A control cabinet under a cart's deck needs its back and two side walls. Origin: the cabinet's middle in x and y, its underside in z; the door is at +y.

- Floor and roof: 560 x 300 mm, 2 mm thick, at z = 0 and z = 198, welded on.
- A stiff frame, 556 x 196 x 4 mm, is welded into the open front at y = 146 to 150.
- Back wall: M25 glands at x = -190, -150, -110 and 36, z = 150; M20 glands at x = -210, -170 and -130, z = 105, and at x = 75 and 110, z = 70.
- Left wall (-x): two hinges with M5 screws at y = 122, z = 35, 55, 145 and 165. They carry the door.
- Right wall: an M12 aerial at y = 55, z = 40.
- Dust must stay out. 100 a year.

Three walls in one sheet need two bends and leave no upright seams to seal. The shell is laser-cut with all its holes and folded to a U; at 100 a year a pressing tool would not pay.

It is 2 mm DC01, which bends cleanly to an inside radius of 2 mm and is stiff enough once floor, roof and frame are welded to it. It stands between floor and roof, so its height is 200 - 2 × 2 = 196 mm.

The gland holes are 25.5 and 20.5 mm, and the aerial's is 12.5 mm. Each clears its thread by 0.5 mm and is covered by the fitting's flange.

Two millimetres is too thin for an M5 thread that carries a door. The hinge holes are therefore 6.4 mm, for clinch nuts pressed in from inside. The shell is powder-coated after welding.

CAD program (FreeCAD, mm):

```python
"""Cabinet shell."""

import FreeCAD as App
import Part
from FreeCAD import Vector

PACKED_T = 4
SHEET, SHEET_R = 2, 2
CAB_W = 560
CAB_D = 300
CAB_H = 200
DOOR_Y = CAB_D / 2 + PACKED_T
HINGE_OFF = 7
HINGE_ZS = (45, CAB_H - 45)
HINGE_AT, HINGE_HOLES = (-CAB_W / 2 - HINGE_OFF, DOOR_Y - HINGE_OFF), [(-25, -10), (-25, 10)]
DOOR_SCREWS = [(HINGE_AT[1] + y, middle + z) for middle in HINGE_ZS for y, z in HINGE_HOLES]
CONTROLLER_AT = (-130, -35)
CONTACTOR_AT = (20, -50)
RECEIVER_AT = (185, 55)
CONTROLLER_STUDS = (-60, -20, 20, 60)
CONTACTOR_STUDS = (-16, 16)
POWER_GLANDS = [(CONTROLLER_AT[0] + x, 150) for x in CONTROLLER_STUDS[:3]] + [(CONTACTOR_AT[0] + CONTACTOR_STUDS[1], 150)]  # M25, which a crimped lug passes
SIGNAL_GLANDS = [(x - 20, 105) for x, _ in POWER_GLANDS[:3]] + [(75, 70), (110, 70)]  # stop station, motor, pendant and the two beacons
AERIAL_AT = (RECEIVER_AT[1], 40)
AERIAL_D = 12
CLINCH_NUTS = {5: (6.4, 8.7, 2), 6: (8.75, 11.1, 4)}  # shank, body, height

X, Y, Z = Vector(1, 0, 0), Vector(0, 1, 0), Vector(0, 0, 1)


def rounded_block(width, depth, height, corner, radius):
    """A block with its two upright rear edges rounded."""
    block = Part.makeBox(width, depth, height, corner)
    edges = [e for e in block.Edges
             if e.BoundBox.ZLength > height / 2 and abs(e.CenterOfMass.y - corner.y) < 0.01]
    return block.makeFillet(radius, edges)


height = CAB_H - 2 * SHEET
outside = rounded_block(CAB_W, CAB_D, height, Vector(-CAB_W / 2, -CAB_D / 2, SHEET), SHEET_R + SHEET)
# the inside runs out past the open front
inside = rounded_block(CAB_W - 2 * SHEET, CAB_D, height, Vector(SHEET - CAB_W / 2, SHEET - CAB_D / 2, SHEET), SHEET_R)
shell = outside.cut(inside)

# each wall: a point on it, its horizontal direction and its normal
rear = (Vector(0, -CAB_D / 2, 0), X, Y)
hinged = (Vector(-CAB_W / 2, 0, 0), Y, X)
far = (Vector(CAB_W / 2, 0, 0), Y, X)
cutters = []
for (origin, along, normal), holes, d in ((rear, POWER_GLANDS, 25.5), (rear, SIGNAL_GLANDS, 20.5), (hinged, DOOR_SCREWS, CLINCH_NUTS[5][0]), (far, [AERIAL_AT], AERIAL_D + 0.5)):
    for u, z in holes:
        base = origin + along * u + Z * z - normal * (2 * SHEET)
        cutters.append(Part.makeCylinder(d / 2, 4 * SHEET, base, normal))

result = shell.cut(cutters)
Part.show(result)
```
